- Seals a flat exhaust valve seat onto the milled bed of a vacuum pump's body.
- Datum: middle of the seat's row of ports; u runs along it, v across.
- Seat: 338 mm long, from v = -38 to +35. Its fourteen 18 mm ports lie 22 mm apart on v = 0.
- Bed: one trough 316 mm long and about 22.5 mm wide, under all the ports.
- M6 screws pass at u = 0, ±76 and ±152 on both v = -28 and v = +26, and one more at u = -120, v = -28.
- A 4 mm oil duct crosses the joint at u = -136, v = -28.
- Trough and duct can be under vacuum while oil at 1 bar stands round the seat.
- Mineral oil at up to 80 °C; ground steel above, milled iron below.
- Quantity: 400 a year.

Oil outside and vacuum inside call for an unbroken rubber land round both trough and duct. NBR sheet withstands mineral oil, and die cutting suits a flat shape with many holes.

The sheet is 1 mm thick and is squeezed to about 0.8 mm. Its outline follows the seat, 338 x 73 mm.

I cut one window, 316 x 22 mm, and not fourteen holes. Ports of 18 mm at 22 mm pitch would leave rubber bridges only 4 mm wide over an open trough, with nothing below to clamp them.

The window leaves 11 mm of land at each end and at least 11.7 mm to the nearest screw holes. The duct gets a 6.6 mm hole, the same as the screws, which leaves 1.3 mm all round the duct for misalignment. From there, 6.7 mm of rubber remains to the outer edge and 9.4 mm to each neighbouring screw hole.

CAD program (CadQuery, mm):

```python
"""First seat gasket."""

import cadquery as cq

PORT_H = 22
GASKET = 1
FIRST_VALVE = dict(length=338, screws=5, pitch=76)
VALVE_LAND = 11
VALVE_CORNER = 3
SEAT_LOW = -38
SEAT_HIGH = 35
SEAT_ROW = -28
FLAP_ROW = 26
FEED_SCREW_PITCH = 32
CLEAR = {4: 4.5, 5: 5.5, 6: 6.6, 8: 9, 10: 11, 12: 13.5, 16: 17.5}


def valve_row(valve, up):
    return [((k - (valve["screws"] - 1) / 2) * valve["pitch"], up) for k in range(valve["screws"])]


FEED_AT = (valve_row(FIRST_VALVE, SEAT_ROW)[0][0] + FEED_SCREW_PITCH / 2, SEAT_ROW)  # the oil duct, midway between the end screw at u = -152 and the extra screw
FEED_SCREW_AT = (FEED_AT[0] + FEED_SCREW_PITCH / 2, SEAT_ROW)


def pad(size, thickness, radius, at=(0, 0)):
    """A rectangular pad or pocket with rounded corners."""
    return (
        cq.Workplane("XY")
        .center(*at)
        .rect(*size)
        .extrude(thickness)
        .edges("|Z")
        .fillet(radius)
    )


def drill(points, d, depth):
    return cq.Workplane("XY").pushPoints(points).circle(d / 2).extrude(depth)


def seat_gasket(valve):
    plate = pad((valve["length"], SEAT_HIGH - SEAT_LOW), GASKET, VALVE_CORNER, (0, (SEAT_HIGH + SEAT_LOW) / 2))
    port = pad((valve["length"] - 2 * VALVE_LAND, PORT_H), GASKET, VALVE_CORNER)
    screws = valve_row(valve, SEAT_ROW) + valve_row(valve, FLAP_ROW)
    return plate.cut(drill(screws, CLEAR[6], GASKET)).cut(port)


result = seat_gasket(FIRST_VALVE).cut(drill([FEED_AT, FEED_SCREW_AT], CLEAR[6], GASKET))
```
